Cover for the cable room in a welding robot's elbow; it also takes in the conduit.

Datum: the lower rear corner of the housing's flat face, 110 long by 158 high, with 34 mm corners. Its opening runs from 14 to 88 forward and 14 to 144 up, and back to 5 between 62 and 94 up; the land round it can be tapped.

The conduit's mouth is centred 1 behind and 16 below the datum, 52 out from the face. From there it runs inward 0.47 forward, 0.84 up and 0.26 toward the face. A split grip on its end, 50 across with a groove 48 across and 6.4 wide, sits 13 inside the mouth and must hold against the arm's pull; a rubber bush, 51.5 across, closes the mouth. A 15 mm welding cable turns from there into the opening, at three diameters' radius or more.

Spatter, knocks, hosing to IP56. Fitters open it. 500 a year.

The cover has to stand knocks and spatter, and a slanted spout grows out of its side. At 500 a year that suits A356, sand cast rim down with two cores, one for the room inside and one under the spout, with 4 mm walls, 3.5 round the spout's bore.

It is 71 mm deep. The welding cable needs 45 mm of radius and half its own thickness, 52 in all, and has 67 inside. The sides draw in toward the top, so they leave the sand freely. The spout hangs out 24 mm above the face and would lock the sand beneath it, so the second core forms its underside and the bosses there.

The spout's bore is 51 mm, so that the bush is squeezed in and the grip slides. Sand casting alone holds it only to about 0.8 mm either way: at 51.8 the bush is loose and the mouth leaks. So the first 20 mm are cast at 47 and bored to 51, within 0.1, which leaves the bush at least 0.4 mm of squeeze. Two M6 set screws in small bosses, 13 mm inside the mouth, reach into the grip's groove and take the pull.

Six M4 screws hold the rim. Each passes a solid post and bears 13 mm above the face, in a scallop open to the outside, so a straight key reaches it. The rim is faced after casting, for liquid gasket.

The part in build123d (millimetres):

```python
"""Dome. The brief's datum lies at x 96, y -81, z 118; x runs forward, z up, and -y out from the housing's face."""

import math
from typing import NamedTuple
from build123d import *

X = Vector(1, 0, 0)
Y = Vector(0, 1, 0)
STOCK = 2  # left on cast faces for machining
DRAFT = 1  # degrees on cast walls, from the parting
PITCHES = {3: 0.5, 4: 0.7, 5: 0.8, 6: 1, 8: 1.25, 10: 1.5, 12: 1.75}
TAP_DRILLS = {3: 2.5, 4: 3.3, 5: 4.2, 6: 5, 8: 6.8, 10: 8.5, 12: 10.2}
CLEARANCES = {3: 3.4, 4: 4.5, 5: 5.5, 6: 6.6, 8: 9, 10: 11}
COUNTERBORES = {3: 6.5, 4: 8, 5: 10, 6: 11, 8: 15, 10: 18}
LOCK_WASHERS = {4: (4.3, 7, 0.5), 5: (5.3, 9, 1), 8: (8.4, 13, 1.2)}  # ribbed on both faces: bore, diameter, thickness


def facing(way, at=(0, 0, 0)):
    """The plane through at that looks along way."""
    return Plane(at, x_dir=Y if abs(way.X) > 0.9 else (X - way * way.X), z_dir=way)


def side(y):
    """Drawn in x and z; extrudes toward -y."""
    return Plane.XZ.offset(-y)


def outline(plane, corners, inset=0):
    """A polygon; a corner's third number is its radius."""
    with BuildSketch(plane) as sketch:
        with BuildLine():
            Polyline(*[c[:2] for c in corners], close=True)
        make_face()
        for corner in corners:
            if len(corner) > 2:
                fillet(sketch.vertices().sort_by_distance(corner[:2])[0], corner[2])
        if inset:
            offset(amount=-inset)
    return sketch.sketch


def panel(plane, u0, u1, v0, v1, radius=0):
    """A rectangle between its limits, with rounded corners."""
    with BuildSketch(plane) as sketch:
        with Locations(((u0 + u1) / 2, (v0 + v1) / 2)):
            if radius:
                RectangleRounded(u1 - u0, v1 - v0, radius)
            else:
                Rectangle(u1 - u0, v1 - v0)
    return sketch.sketch


def disc(plane, d, *centres, bore=0):
    with BuildSketch(plane) as sketch:
        with Locations(*(centres or [(0, 0)])):
            Circle(d / 2)
            if bore:
                Circle(bore / 2, mode=Mode.SUBTRACT)
    return sketch.sketch


def oval(plane, u0, u1, v0, v1, below, above=None, waist=None):
    """A smooth section between its limits, widest at v = waist. below, above: how full its halves are; 2 is an ellipse, 5 nearly square."""
    u, v = (u0 + u1) / 2, (v0 + v1) / 2 if waist is None else waist
    with BuildSketch(plane) as sketch:
        with BuildLine():
            for edge, tip, n in ((u1, v0, below), (u1, v1, above or below), (u0, v1, above or below), (u0, v0, below)):
                pull = (2 ** (-1 / n) - 0.5) * 8 / 3
                Bezier((u, tip), (u + pull * (edge - u), tip), (edge, v + pull * (tip - v)), (edge, v))
        make_face()
    return sketch.sketch


def recesses(plane, screws):
    """Room for the heads of M4 screws at a cover's rim, each open toward its own angle."""
    with BuildSketch(plane) as sketch:
        for at, angle in screws.items():
            with Locations(Vector(at) + Vector(polar(7, angle))):
                SlotCenterToCenter(14, 9, rotation=angle)
    return sketch.sketch


def polar(radius, degrees):
    return radius * math.cos(math.radians(degrees)), radius * math.sin(math.radians(degrees))


def axis_at(way, at=(0, 0, 0)):
    """The place of a round piece whose z runs along way."""
    return Location(facing(way, at))


def seen_from(place, points, way):
    """Points and a way in the coordinates of a piece that stands at place."""
    plane = Plane(place)
    return [plane.to_local_coords(Vector(p)) for p in points], Vector(*(round(v, 6) for v in plane.to_local_coords(plane.origin + way)))


class Holes(NamedTuple):
    """Holes of one size. They start at their points and run against way; a counterbore rises above them."""

    points: list
    way: Vector
    d: float
    depth: float
    kind: str = "drill"  # or "tap", "ream"
    through: bool = True
    counterbore: tuple = ()  # diameter, height
    point: float = 140  # the drill's angle

    @property
    def drill(self):
        return TAP_DRILLS[self.d] if self.kind == "tap" else self.d

    @property
    def drill_depth(self):
        return self.depth + (1.5 * PITCHES[self.d] + 0.3 if self.kind == "tap" and not self.through else 0)

    def tools(self):
        r, core = self.d / 2, self.drill / 2
        top = [(0, 0), (r, 0)]
        if self.counterbore:
            wide, high = self.counterbore
            top = [(0, high), (wide / 2, high), (wide / 2, 0), (r, 0)]
        floor = [(0, -self.depth)] if self.through else [(0, -self.drill_depth - core / math.tan(math.radians(self.point / 2)))]
        if self.drill_depth > self.depth:
            floor = [(core, -self.depth), (core, -self.drill_depth), *floor]
        with BuildPart() as tool:
            revolve(outline(Plane.XZ, [*top, (r, -self.depth), *floor]), Axis.Z)
        return [axis_at(self.way, p) * tool.part for p in self.points]

    def threads(self):
        return [{"male": False, "d": self.d, "pitch": PITCHES[self.d], "from": list(p), "to": list(Vector(p) - self.way * self.depth)} for p in self.points]


class Seat(NamedTuple):
    """A bored round with its floor at "at". cored: the diameter that is open before; lead: the chamfer at its mouth."""

    name: str
    at: tuple
    way: Vector
    d: float
    height: float
    cored: float = 0
    lead: float = 0

    def tools(self):
        r, h = self.d / 2, self.height
        mouth = [(r, h - self.lead), (r + self.lead, h)] if self.lead else [(r, h)]
        with BuildPart() as tool:
            revolve(outline(Plane.XZ, [(0, 0), (r, 0), *mouth, (0, h)]), Axis.Z)
        return [axis_at(self.way, self.at) * tool.part]


class Land(NamedTuple):
    """A milled flat about "at": all above it is cut away, up to height. Without a radius it is open all round."""

    name: str
    at: tuple
    way: Vector
    length: float
    width: float
    height: float = STOCK + 1
    radius: float = 0

    def tools(self):
        with BuildPart() as tool:
            extrude(panel(facing(self.way, self.at), -self.length / 2, self.length / 2, -self.width / 2, self.width / 2, self.radius), self.height)
        return [tool.part]


class Bolts(NamedTuple):
    """Screws of one size: where they bear, the way to the driver, and the thickness that they clamp. Those that clamp too little to stay stretched are locked by a washer."""

    heads: list
    way: Vector
    size: int
    length: float
    grip: float
    standard: str = "ISO4762"
    locked: bool = False

    @property
    def washer(self):
        return LOCK_WASHERS[self.size][2] if self.locked else 0

    def seen(self, place):
        return Bolts(*seen_from(place, self.heads, self.way), *self[2:])

    def clear(self, sunk=0, depth=None, wide=None):
        return Holes(self.heads, self.way, CLEARANCES[self.size], depth or self.grip, counterbore=(wide or COUNTERBORES[self.size], sunk) if sunk else ())

    def tapped(self, through=0):
        depth = through or math.ceil(2 * (self.length - self.grip - self.washer + 1.5 * PITCHES[self.size]) + 0.2) / 2
        return Holes([Vector(p) - self.way * self.grip for p in self.heads], self.way, self.size, depth, "tap", bool(through))

    def places(self):
        return [axis_at(self.way, p) for p in self.heads]


def cored(body, rooms):
    """A casting: its drafted body, less the room of each core."""
    with BuildPart() as part:
        add(body)
        for room in rooms:
            add(room, mode=Mode.SUBTRACT)
    return part.part


def machined(blank, features):
    """The blank with its seats, flats and holes cut."""
    if not features:
        return blank
    with BuildPart() as part:
        add(blank)
        add([tool for feature in features for tool in feature.tools()], mode=Mode.SUBTRACT)
    return part.part


DOME_Y, DOME_DEPTH, DOME_WALL, DOME = -81, 71, 4, (96, 206, 118, 276, 34)
DOME_ROWS = [(0, 0, 0, 0, 0, 34), (6, 0.4, 0.7, 0.7, 0.6, 34), (14, 0.9, 2, 2, 1.6, 34), (32, 3, 8, 7, 6, 32), (50, 6.5, 14, 13, 12, 29), (62, 13, 21, 21, 19, 25), (68.5, 22, 30, 30, 28, 20), (DOME_DEPTH, 32, 40, 40, 38, 14)]
SPOUT = axis_at(Vector(-0.47, -0.26, -0.84).normalized(), (95, -133, 102))
SPOUT_R, SPOUT_BORE, SPOUT_DEPTH = 29, 51, 20  # the bore is held within 0.1 over that depth
SPOUT_ROWS = [*[(z, SPOUT_R, SPOUT_R, SPOUT_R) for z in (0, 7, 14, 21)], (32, 30, 34, 29), (44, 34, 41, 29), (58, 36, 45, 27), (74, 29, 37, 21)]
GRIP_Z = -13
GRIP_SCREWS = [SPOUT * Rot(0, 0, angle) * axis_at(-Y, (0, -SPOUT_R - 5, GRIP_Z)) for angle in (-35, 35)]
DOME_SCREWS = {(200, 221): 0, (200, 181): 0, (170, 124): 270, (126, 269): 95, (166, 270): 90, (102, 225): 180}  # and the way in which each recess opens
DOME_BOLTS = Bolts([(x, DOME_Y - 13, z) for x, z in DOME_SCREWS], -Y, 4, 20, 13)
DOME_CUTS = [Land("rim", (150, DOME_Y, 197), Y, 120, 164),
             Seat("bore of the spout", (SPOUT * Pos(0, 0, -SPOUT_DEPTH)).position, Plane(SPOUT).z_dir, SPOUT_BORE, SPOUT_DEPTH + 1, SPOUT_BORE - 2 * STOCK),
             DOME_BOLTS.clear(), *[Holes([place.position], Plane(place).z_dir, 6, DOME_WALL + 5.3, "tap") for place in GRIP_SCREWS]]


def dome_shell(wall):
    x0, x1, z0, z1, _ = DOME
    sections = []
    for depth, back, front, low, high, r in DOME_ROWS:
        inward, down = polar(wall, 90 * (depth / DOME_DEPTH) ** 4)  # square to the skin
        sections.append(panel(side(DOME_Y - depth + down if depth else DOME_Y + STOCK), x0 + back + inward, x1 - front - inward, z0 + low + inward, z1 - high - inward, r - inward))
    with BuildPart() as part:
        loft(sections)
        loft([oval(Plane(SPOUT * Pos(0, 0, -z)), wall - back, ahead - wall, wall - half, half - wall, 2) for z, back, ahead, half in SPOUT_ROWS])
        fillet(part.edges(Select.NEW), 8 + wall)
    return part.part


def dome_body():
    """Parted at its rim."""
    with BuildPart() as part:
        add(dome_shell(0))
        extrude(recesses(side(DOME_Y - DOME_BOLTS.grip), DOME_SCREWS), DOME_DEPTH, taper=-DRAFT, mode=Mode.SUBTRACT)
        for place in GRIP_SCREWS:
            extrude(disc(Plane(place), 13), -8, taper=-10)
    return part.part


def dome_rooms():
    with BuildPart() as room:
        add(dome_shell(DOME_WALL))
        extrude(disc(Plane(SPOUT), SPOUT_BORE, bore=SPOUT_BORE - 2 * STOCK), -SPOUT_DEPTH, mode=Mode.SUBTRACT)  # leaves stock for boring
        extrude(disc(side(DOME_Y + STOCK), 17, *DOME_SCREWS), DOME_DEPTH, mode=Mode.SUBTRACT)
    return [room.part]


result = machined(cored(dome_body(), dome_rooms()), DOME_CUTS)
```
